- Carries one finger of an air gripper and slides 3 mm outward in a greased guide, up to 120 times a minute.
- Datum: middle of the sole's inner edge; x outward, z up.
- Guide, hard-coated aluminium: way 12.2 wide and 5 high, then a 6 wide neck up to z = 9, with 0.7 chamfers under its lips.
- Driving hook: head 5.6 wide and 2.54 thick, on a 2.6 web at its inner side. Its outer face leans 40° from vertical, inward at the top, and crosses z = 0 at x = 6.26 with the jaw closed. It rises 3.65 to push the jaw out and sinks to pull it back, with up to 98 N.
- Finger: seats at z = 12 over a 6 wide pad; M3 screws at x = 3 and 11; key 2 wide, 1.8 high, at x = 7.
- Grip load: 56 N along x at z = 32.
- Quantity: 6,000 a year.

A small block has to slide, be pulled by a hook and hold screws. 16MnCr5 is milled soft with grinding stock, then case-hardened below the threads, which stay tough, and ground.

The section is a T, 12 mm over the flange and 5.94 mm at the neck, so the neck steers it sideways. A length of 14 mm leaves 3 mm beyond each screw's centre. The 0.6 root fillet sits inside the guide's 0.7 chamfer. Sole and shoulders fall away by 0.15 mm at both ends, so no hard edge scrapes the coat.

The hook's groove is 2.6 mm thick, enough for a grinding wheel, with a 3.2 mm mouth. The lips beside the mouth take the closing pull over 1.2 mm on each side. The tightest spot is the 0.5 mm wall between this groove and the inner screw's tap drill. It limits the thread to 5 mm of depth.

The model, in CadQuery:

```python
"""Jaw. Origin: the middle of the sole's inner edge; +x points outward."""

from math import cos, radians, sin, tan
import cadquery as cq

EDGE = 0.3
SMALL_EDGE = 0.2
LEAD_ANGLE = 20  # of the ramps at both ends of the sole and shoulders
SLOT_NECK_W = 6
SLOT_H = 5
GUIDE_PLAY = 0.06  # as cut; the slot's hard coat leaves 0.035
JAW_L = 14
JAW_H = 12
JAW_FLANGE_W = 12
JAW_FLANGE_H = SLOT_H - GUIDE_PLAY
JAW_NECK_W = SLOT_NECK_W - GUIDE_PLAY
JAW_ROOT = 0.6
JAW_SOLE_EDGE = 0.5
JAW_RAMP = 0.15  # sole and shoulders fall away at both ends, so that no hard edge scrapes the guide
KEY_SLOT_W = 2
KEY_SLOT_DEPTH = 2
FINGER_THREAD = 3
FINGER_THREAD_DEPTH = 5
FINGER_PITCH = 8
FINGER_HOLES = [((JAW_L + side * FINGER_PITCH) / 2, 0) for side in (-1, 1)]
WEDGE = 40  # from the centreline
GROOVE_FOOT = 6.3  # from the jaw's inner end to the pushing face, at the sole
GROOVE_W = 7.5
GROOVE_T = 2.6  # wide enough for a grinding wheel
GROOVE_MOUTH_W = 3.2
PITCH = {2: 0.4, 3: 0.5, 4: 0.7, 5: 0.8}  # ISO metric coarse
DRILL_POINT = 140


def lead_length(step, angle=LEAD_ANGLE):
    return step / tan(radians(angle))


def point_length(d):
    return d / 2 / tan(radians(DRILL_POINT / 2))


def tap_drill(thread):
    return thread - PITCH[thread]


def drilled_depth(thread, depth):
    """Full diameter of the tap drill: 1.5 pitches and a little under the thread."""
    return depth + 1.5 * PITCH[thread] + 0.1


def wedge_plane(x, z):
    """On a hook's pushing face: z is its outward normal, x runs down the slope."""
    return cq.Plane(
        origin=(x, 0, z),
        xDir=(sin(radians(WEDGE)), 0, -cos(radians(WEDGE))),
        normal=(cos(radians(WEDGE)), 0, sin(radians(WEDGE))),
    )


def tapped_hole(thread, depth):
    """A blind tapped hole below z = 0."""
    d = tap_drill(thread)
    drilled = drilled_depth(thread, depth)
    return (
        cq.Workplane("XZ")
        .polyline([
            (0, 0),
            (thread / 2 + SMALL_EDGE, 0),
            (thread / 2, -SMALL_EDGE),
            (thread / 2, -depth),
            (d / 2, -depth),
            (d / 2, -drilled),
            (0, -drilled - point_length(d)),
        ])
        .close()
        .revolve(360, (0, 0, 0), (0, 1, 0))
    )


# T-section
neck = cq.Workplane("YZ").center(0, JAW_H / 2).rect(JAW_NECK_W, JAW_H).extrude(JAW_L)
jaw = (
    cq.Workplane("YZ")
    .center(0, JAW_FLANGE_H / 2)
    .rect(JAW_FLANGE_W, JAW_FLANGE_H)
    .extrude(JAW_L)
    .edges("|X and >Z")
    .chamfer(EDGE)
    .edges("|X and <Z")
    .chamfer(JAW_SOLE_EDGE)
    .union(neck)
    .edges("|X")
    .edges(cq.selectors.BoxSelector((0, -SLOT_NECK_W / 2, SLOT_H - 1), (JAW_L, SLOT_NECK_W / 2, SLOT_H + 1)))
    .fillet(JAW_ROOT)
)

# Ramps at both ends of the sole and of the shoulders
ramp = lead_length(JAW_RAMP)
jaw = jaw.cut(
    cq.Workplane("XZ")
    .polyline([(0, 0), (ramp, 0), (0, JAW_RAMP)])
    .close()
    .polyline([(JAW_L, 0), (JAW_L, JAW_RAMP), (JAW_L - ramp, 0)])
    .close()
    .extrude(JAW_FLANGE_W, both=True)
)
for side in (-1, 1):
    jaw = jaw.cut(
        cq.Workplane("XZ", origin=(0, -side * (JAW_NECK_W / 2 + JAW_ROOT), JAW_FLANGE_H))
        .polyline([(0, 0), (0, -JAW_RAMP), (ramp, 0)])
        .close()
        .polyline([(JAW_L, 0), (JAW_L - ramp, 0), (JAW_L, -JAW_RAMP)])
        .close()
        .extrude(side * JAW_FLANGE_W)
    )

# Key slot for the finger
jaw = jaw.cut(
    cq.Workplane("XY", origin=(JAW_L / 2, 0, JAW_H))
    .rect(KEY_SLOT_W, JAW_FLANGE_W)
    .extrude(-KEY_SLOT_DEPTH)
)

# Broken edges: the upright ones of flange and neck, then those round the pads
for width, edge, z in ((JAW_FLANGE_W, EDGE, 0), (JAW_NECK_W, SMALL_EDGE, JAW_FLANGE_H + JAW_ROOT)):
    jaw = jaw.cut(
        cq.Workplane("XY", origin=(JAW_L / 2, 0, z))
        .rarray(JAW_L, width, 2, 2)
        .polygon(4, 2 * edge)
        .extrude(JAW_H)
    )
jaw = jaw.faces(">Z").edges().chamfer(SMALL_EDGE)

# Threads for the finger
for x, y in FINGER_HOLES:
    jaw = jaw.cut(tapped_hole(FINGER_THREAD, FINGER_THREAD_DEPTH).translate((x, y, JAW_H)))

# Inclined T-groove for the hook
pushing_face = wedge_plane(GROOVE_FOOT, 0)
jaw = jaw.cut(cq.Workplane(pushing_face).rect(2 * JAW_L, GROOVE_W).extrude(-GROOVE_T))
jaw = jaw.cut(cq.Workplane(pushing_face).rect(2 * JAW_L, GROOVE_MOUTH_W).extrude(-GROOVE_FOOT))

result = jaw
```
